One tray per robot, 300 a year, holds computer, control board and router upright between two frame decks, and comes out as a unit for service. From the lower deck's top face the upper deck's underside is at 485 mm; 20 mm outward of the mounting face, the lower deck has 4.5 mm holes and the upper one M4 threads, each pair 90 mm apart. About the tray's centre line, the computer (180 by 125, 1.3 kg, 35 W) has M4 screws at heights 28 and 196; the board (160 by 120) has M3 supports at 219 and 369, 55 either side, and at 288, 44 either side; the router has M4 screws at 417, 49 either side. The welded decks may vary by a millimetre, and the air is dry.

The decks' spacing can vary, so the tray must not be clamped between them. It stands on the lower deck and is 483.5 mm tall, 1.5 mm short of the upper one. Below, two tapped M4 holes take screws from under the deck. Above, screws in the deck's threads stand in 4.5 mm holes as pins: they hold the tray sideways and leave its height free.

It is one sheet of 5052 aluminium, 4 mm thick, laser cut, folded to a channel and anodised. The alloy folds well at a 6 mm inner radius. The thickness gives M4 nearly six turns and M3 eight, so every unit is screwed from the front without nuts, and it spreads the computer's 35 W.

At 140 mm wide the tray holds the 125 mm computer with a margin. The flanges reach 30 mm outward, past the fixing line at 20.

CAD program (build123d, mm):

```python
"""Computer tray, drawn lying: x runs up the tray from its middle, 241.75 above the lower deck, and z outward from the mounting face."""

import math
from build123d import *

CLEAR = {3: 3.4, 4: 4.5, 5: 5.5, 6: 6.6, 8: 9}  # ISO 273, medium
BEND_R = {2: 2.5, 3: 4, 4: 6}
PLATE_T = 4
BAY_DECK_Z = 395
UPPER_DECK_Z = 884
TRAY_W = 140
TRAY_T = 4
TRAY_FLANGE = 30
TRAY_SCREWS = (20, 90)
TRAY_GAP = 1.5  # under the upper deck, whose screws stand in the flange as pins
BOARD_EDGE = 5
CONTROL_BOARD, CONTROL_BOARD_X, CONTROL_BOARD_PROPS = (160, 120), 52, [(-6, 44), (-6, -44)]
POWER_BOARD = (130, 70)
POWER_BOARD_SCREWS = (88, 60)
EAR = 12
BOXES = {"Wheel driver": (110, 60, 32), "Contactor": (90, 40, 55), "Safety relay": (110, 40, 75), "Main fuse": (84, 26, 25), "Cliff sensor": (40, 18, 14),
         "Computer": (180, 125, 48), "Router": (110, 60, 25), "Ballast": (132, 40, 28), "Plasma supply": (110, 50, 35), "Atomiser driver": (110, 55, 30),
         "Converter": (110, 60, 30), "Dosing pump": (84, 48, 62), "Blower": (110, 32, 76), "Loudspeaker": (84, 30, 50), "Air sensor": (74, 36, 24),
         "Presence radar": (64, 30, 16), "Head terminal": (104, 24, 14), "Level sensor": (44, 40, 14), "Charge diode": (84, 26, 20), "Branch fuse": (78, 30, 30),
         "Wheel fuse": (68, 26, 30), "Lamp relay": (100, 26, 50), "Obstacle sensor": (40, 18, 14)}
HIGH = (Align.CENTER, Align.CENTER, Align.MAX)
LEFT = (1, 0, 0)
SIDES = (1, -1)
CUT = Mode.SUBTRACT


def facing(point, way, x=None):
    """A place whose z axis points the given way."""
    return Plane(origin=point, z_dir=way, x_dir=x or ((0, way[0], 0) if way[0] else LEFT)).location


def pair(x, y):
    return [(x, y), (-x, y)]


def grid(dx, dy, centre=(0, 0)):
    return sorted({(centre[0] + i * dx / 2, centre[1] + j * dy / 2) for i in SIDES for j in SIDES})


def plan(places, points=((0, 0),)):
    """Where the points of each place lie in the plan."""
    return [tuple((place * Pos(*p)).position)[:2] for place in places for p in points]


def corners(points):
    """The lines and arcs of a closed outline."""
    spots, bends = [Vector(p[0], p[1]) for p in points], []
    for k, here in enumerate(spots):
        if len(points[k]) < 3 or not points[k][2]:
            bends.append([here])
            continue
        back, on = (spots[k - 1] - here).normalized(), (spots[(k + 1) % len(spots)] - here).normalized()
        half, r = math.radians(back.get_angle(on)) / 2, points[k][2]
        bends.append([here + back * r / math.tan(half), here + (back + on).normalized() * (r / math.sin(half) - r), here + on * r / math.tan(half)])
    edges = []
    for bend, following in zip(bends, bends[1:] + bends[:1]):
        if len(bend) == 3:
            edges.append(Edge.make_three_point_arc(*bend))
        if (bend[-1] - following[0]).length > 1e-6:
            edges.append(Edge.make_line(bend[-1], following[0]))
    return edges


def outline(points):
    face = Face(Wire(corners(points)))
    return face if face.normal_at().Z > 0 else -face


def parallel(points, gap):
    """The open line that runs a gap to the left of the given one."""
    spots, result = [Vector(p[0], p[1]) for p in points], []
    ways = [(b - a).normalized() for a, b in zip(spots, spots[1:])]
    for point, spot, a, b in zip(points, spots, ways[:1] + ways, ways + ways[-1:]):
        shifted = spot + Vector(-(a + b).Y, (a + b).X) * gap / (1 + a.dot(b))
        result.append((shifted.X, shifted.Y, *(r - gap * math.copysign(1, a.cross(b).Z) for r in point[2:])))
    return result


def strip(points, thickness):
    """The section of a wall that lies to the left of a line."""
    return outline(list(points) + parallel(points, thickness)[::-1])


def drill(places, d, depth):
    """Holes in the part being built, from each place against its z."""
    with Locations(*places):
        Cylinder(d / 2, depth, align=HIGH, mode=CUT)


def bent(points, thickness, width):
    """A bent strip whose edge line lies in XZ."""
    with BuildPart() as sheet:
        with BuildSketch(Plane.XZ):
            add(strip(points, thickness))
        extrude(amount=width / 2, both=True)
    return sheet.part


def outer_bend(thickness):
    return BEND_R[thickness] + thickness


def ears(name):
    return pair((BOXES[name][0] - EAR) / 2, 0)


def ear_holes(units):
    return [hole for name, place in units for hole in plan([place], ears(name))]


TRAY_L = UPPER_DECK_Z - PLATE_T - TRAY_GAP - BAY_DECK_Z
ON_TRAYS = ([("Computer", Pos(-130, 0)), ("Router", Pos(175, 0) * Rot(0, 0, 90))],
            [(name, Pos(x, 0) * Rot(0, 0, 90)) for name, x in (*(("Ballast", x) for x in (200, 150, 100, 50)), ("Plasma supply", -15), ("Atomiser driver", -85),
                                                               ("Converter", -165), ("Lamp relay", -214))])


def board_holes(size):
    return grid(*POWER_BOARD_SCREWS) if size == POWER_BOARD else grid(size[0] - 2 * BOARD_EDGE, size[1] - 2 * BOARD_EDGE) + CONTROL_BOARD_PROPS


TRAY_LINE = [(-TRAY_L / 2, TRAY_FLANGE), (-TRAY_L / 2, -TRAY_T, outer_bend(TRAY_T)), (TRAY_L / 2, -TRAY_T, outer_bend(TRAY_T)), (TRAY_L / 2, TRAY_FLANGE)]
TRAY_HEAD, TRAY_FOOT = ([facing((s * TRAY_L / 2, t * TRAY_SCREWS[1] / 2, TRAY_SCREWS[0]), (s, 0, 0)) for t in SIDES] for s in SIDES)
COMPUTER_TRAY_TAPS = {3: [Pos(CONTROL_BOARD_X + x, y) for x, y in board_holes(CONTROL_BOARD)], 4: TRAY_FOOT + [Pos(*p) for p in ear_holes(ON_TRAYS[0])]}
taps = COMPUTER_TRAY_TAPS

with BuildPart() as sheet:
    add(bent(TRAY_LINE, TRAY_T, TRAY_W))
    for size, places in {**taps, CLEAR[4]: TRAY_HEAD}.items():
        drill(places, size, TRAY_T)

result = sheet.part
```
